Behind a mower's gear beam hangs a sheet steel belt tray with its cover, about 11 kg together. It sits on three posts that stand nearly in a row, so it can rock about them. One more support is wanted, high up.

Datum: the top edge of the beam's upright rear wall.
- The tray's front face is 123 mm behind the wall.
- The tray is bolted at a point 144 mm above the edge, with an M8 bolt put in from behind; there is no room for a spanner in front.
- The wall is steel, 5 mm thick and 143 mm high, free below the lid.
- The lid overhangs the wall by 18 mm, from 9.5 mm below the edge to 12.5 mm above it.

The belts and shafts shake it at 9 to 32 Hz. It stands in the weather. 400 are needed a year.

The tray's fixing is above the beam and 123 mm behind it, with the lid's edge in between. A cranked strap passes round the lid in one piece. I use S235, 30 × 8 mm, laser cut and bent twice with a 12 mm inside radius.

The lower tab lies flat on the wall, where it is welded. The strap then slopes out by 115 mm over a height of 165 mm and ends in an upright tab against the tray. The slope clears the lid's lower edge by 17 mm.

Eight millimetres serves twice. It makes the strap stiff against rocking, and it gives the M8 bolt a full diameter of thread in the tab itself, so no nut has to be held in front. The thread is 15 mm from the strap's end. The end corners are rounded to 8 mm.

The model, in CadQuery:

```python
"""Tray stay.

The origin is the middle of the M8 thread, at half the strap's thickness:
144 mm above the top edge of the beam's rear wall and 119 mm behind the wall.
X points down and Z forward, from the tray to the wall.
"""

import math

import cadquery as cq

BEAM_W = 170
BACK_Y = 208
TRAY_STAY_L = 255
TRAY_STAY_W = 30
TRAY_STAY_T = 8
TRAY_STAY_TAB = 45
TRAY_STAY_BEND = 12
TRAY_STAY_OUT = BACK_Y - BEAM_W / 2 - TRAY_STAY_T
TRAY_STAY_LINE = [(-TRAY_STAY_W / 2, 0), (TRAY_STAY_TAB, 0), (TRAY_STAY_L - TRAY_STAY_TAB, TRAY_STAY_OUT), (TRAY_STAY_L, TRAY_STAY_OUT)]


def bent(line, thickness, radius, width):
    """Sheet about its middle line, with an inside radius at each corner."""
    (x0, z0), (x1, z1), (x2, z2), (x3, z3) = line
    half = thickness / 2
    # Sideways shift of the sharp corners on either face of the sheet
    shift = half * math.tan(math.atan2(z2 - z1, x2 - x1) / 2)
    upper = [(x0, z0 + half), (x1 - shift, z1 + half), (x2 - shift, z2 + half), (x3, z3 + half)]
    lower = [(x0, z0 - half), (x1 + shift, z1 - half), (x2 + shift, z2 - half), (x3, z3 - half)]

    def corner(point):
        return cq.selectors.NearestToPointSelector((point[0], 0, point[1]))

    return (
        cq.Workplane("XZ")
        .polyline(upper + lower[::-1])
        .close()
        .extrude(width / 2, both=True)
        .edges("|Y")
        .edges(corner(upper[1]) + corner(lower[2]))
        .fillet(radius)
        .edges("|Y")
        .edges(corner(lower[1]) + corner(upper[2]))
        .fillet(radius + thickness)
    )


result = (
    bent(TRAY_STAY_LINE, TRAY_STAY_T, TRAY_STAY_BEND, TRAY_STAY_W)
    .edges("|Z")
    .fillet(TRAY_STAY_T)
    .faces("<Z")
    .workplane(origin=(0, 0, 0))
    .hole(2 * 4)
)
```
